A rigid housing rides on the back of a soft 3 mm neoprene glove. This part stiffens the glove there and stays with it when the housing is taken off for washing.

Positions on the housing's flat sole, x from the wrist end and y from the middle:
- Bosses for 2 mm screws with 6 mm washer heads at (19, ±13) and (72.5, ±19.7).
- Other screw heads, 6 mm across and 1.4 high, stand out of the sole at (64.6, ±29.1) and (67, ±9.7). They must not be pressed on.
- Sunk case screws lie at (16, ±26) and (55.5, ±37.2), and others stand 1.2 mm out along x 80; leave them all uncovered.
- If all fingers cramp, any one of the 2 mm screws can be pulled with up to 100 N.
- The glove's stitching must be able to pass through the part. It is washed by hand.
- One per glove, 10,000 a year.

Polypropylene sheet is unharmed by washing, and a needle can pass through it at 1.5 mm. That thickness also settles the fit against the sole: the protruding heads are 1.4 mm high, so they stay below the plate's far face. Four 7 mm holes clear them by 0.5 mm all round.

Four 3 mm holes take the plate's own screws, with enough play for a sewn assembly. Under a 6 mm washer head, 100 N bears on 21 mm², or 4.7 MPa, which the sheet carries.

The outline widens from 36 mm at the wrist to 72 mm near the knuckles. Its edges pass inside the case screws and stop at x 77.5. The part is flat with rounded corners, so a steel-rule die cuts outline and holes in one stroke, with no mould to pay for.

CAD program (build123d, mm):

```python
"""Back plate."""

import math
from build123d import *

RIB_FAN_X = 108
RIB_BOSS_X = 72.5
BOARD_RESTS = [(19, 13), (19, -13)]
FOOT_X = -42.5
PITCH, FAN, AXLE_Z = 21.6, 3, 1  # spacing, fan angle and axle height of the housing's finger drives; the head of each drive's foot screw stands out of the sole
FINGERS = {"index": ("medium", (107, -1.5 * PITCH, AXLE_Z), -1.5 * FAN, (1.5, 3, 40)),
           "middle": ("long", (109.5, -0.5 * PITCH, AXLE_Z), -0.5 * FAN, (5, -7, 38)),
           "ring": ("medium", (109.5, 0.5 * PITCH, AXLE_Z), 0.5 * FAN, (5, -17, 30)),
           "little": ("short", (107, 1.5 * PITCH, AXLE_Z), 1.5 * FAN, (5.5, -9, 5))}
PLATE_T = 1.5
HEAD_HOLE = 7  # punched round the foot screws' heads, which stay below the plate's far face
PLATE_OUTLINE = [(11, -18, 5), (60, -36, 8), (77.5, -36, 6), (77.5, 36, 6), (60, 36, 8), (11, 18, 5)]
PLATE_HOLE = 3


def tan(angle):
    return math.tan(math.radians(angle))


def outline(*steps):
    """A flat face through points; a pair (middle, end) in place of a point is an arc."""
    with BuildSketch() as sketch:
        with BuildLine():
            here = steps[0]
            for step in (*steps[1:], steps[0]):
                if isinstance(step[0], tuple):
                    ThreePointArc(here, *step)
                    here = step[1]
                elif math.dist(here, step) > 1e-6:
                    Line(here, step)
                    here = step
        make_face()
    face = sketch.face()
    return face if face.normal_at().Z > 0 else -face


def rounded(corners):
    """A polygon whose corners (x, y, radius) are rounded."""
    with BuildSketch() as sketch:
        add(outline(*[c[:2] for c in corners]))
        for x, y, radius in corners:
            if radius:
                fillet(sketch.vertices().sort_by_distance((x, y, 0))[0], radius)
    face = sketch.face()
    return face if face.normal_at().Z > 0 else -face


def seat_of(digit):
    """A digit's axle in its housing: X along the digit, Z as the housing's."""
    return Pos(*digit[1]) * Rot(0, 0, digit[2])


def foot_spots(digits):
    return [tuple((seat_of(digit) * Pos(FOOT_X, 0)).position)[:2] for digit in digits]


def on_rib(k, x):
    """A point of rib k (-1, 0 or 1), midway between two drives."""
    return x, k * (PITCH - (RIB_FAN_X - x) * tan(FAN))


PLATE_SCREWS = BOARD_RESTS + [on_rib(k, RIB_BOSS_X) for k in (1, -1)]


def plate_holes(screws, digits):
    """For the plate's own screws, and clear round the heads of the foot screws."""
    return [(*at, PLATE_HOLE) for at in screws] + [(*at, HEAD_HOLE) for at in foot_spots(digits)]


def blank(corners, holes=()):
    with BuildSketch() as flat:
        add(rounded(corners))
        for x, y, d in holes:
            with Locations((x, y)):
                Circle(d / 2, mode=Mode.SUBTRACT)
    return flat.face()


with BuildPart() as plate:
    extrude(blank(PLATE_OUTLINE, plate_holes(PLATE_SCREWS, FINGERS.values())), PLATE_T, dir=(0, 0, 1))

result = plate.part
```
